- Short upright in the middle of a wardrobe door's frame. It supports thin horizontal facing boards halfway between the door's two stiles, which are 360 mm apart.
- It fits between two rails, 523 apart and 25 thick, and lies flush with them front and back.
- Each rail has a round-ended mortise 8 wide, 36 long and 17 deep, centred in its thickness and on the door's centre line.
- The facing boards are glued across its front. They are only 4 thick between their raised ribs.
- Loads are knocks and the push of a hand on the door's face.
- The frame is glued up in one go, so the joints must start easily.
- Six to a wardrobe, 3,000 a year.

Without this piece the facing would span 360 mm. A muntin 42 wide cuts that to two spans of 159 and gives each board that crosses it a third glued seat.

It is pine 25 thick, to lie flush with the rails, with the grain upright so that its 523 mm between shoulders stays constant through the year.

Stub tenons are enough, because the facing ties the joint together as well. They are 15 long in 17 deep mortises, 35.8 wide and 7.8 thick, with rounded edges. The width leaves a 3.1 mm shoulder on either side to cover the mortise, and a 1 mm chamfer helps the ends find their way in during gluing.

The blank is planed and sawn, then routed on end. Both ends are alike, so it cannot be fitted upside down.

The model, in OpenSCAD:

```openscad
// Muntin.

$fn = 96;

STOCK = 25;
FIT = 0.2;
TENON_T = 8;
TENON_W = 36;
STUB_L = 15;
LEAD_IN = 1;
END_RAIL_W = 60;
MID_RAIL_W = 42;
REEDS = 91;
REED_PITCH = 19.5;
REED_W = 18;
DOOR_H = (REEDS - 1) * REED_PITCH + REED_W;
MUNTIN_L = (DOOR_H - 2 * END_RAIL_W - 2 * MID_RAIL_W) / 3;
length = MUNTIN_L;
width = MID_RAIL_W;
thick = STOCK;
tenon_t = TENON_T;
tenon_l = STUB_L;

module tenons() {
    l = length + 2 * tenon_l;
    w = TENON_W - FIT;
    d = tenon_t - FIT;

    hull()
        for (y = [-1, 1] * (w - d) / 2)
            translate([0, y, 0])
                rotate([0, 90, 0]) {
                    cylinder(h = l - 2 * LEAD_IN, d = d, center = true);
                    cylinder(h = l, d = d - 2 * LEAD_IN, center = true);
                }
}

union() {
    cube([length, width, thick], center = true);
    tenons();
}
```
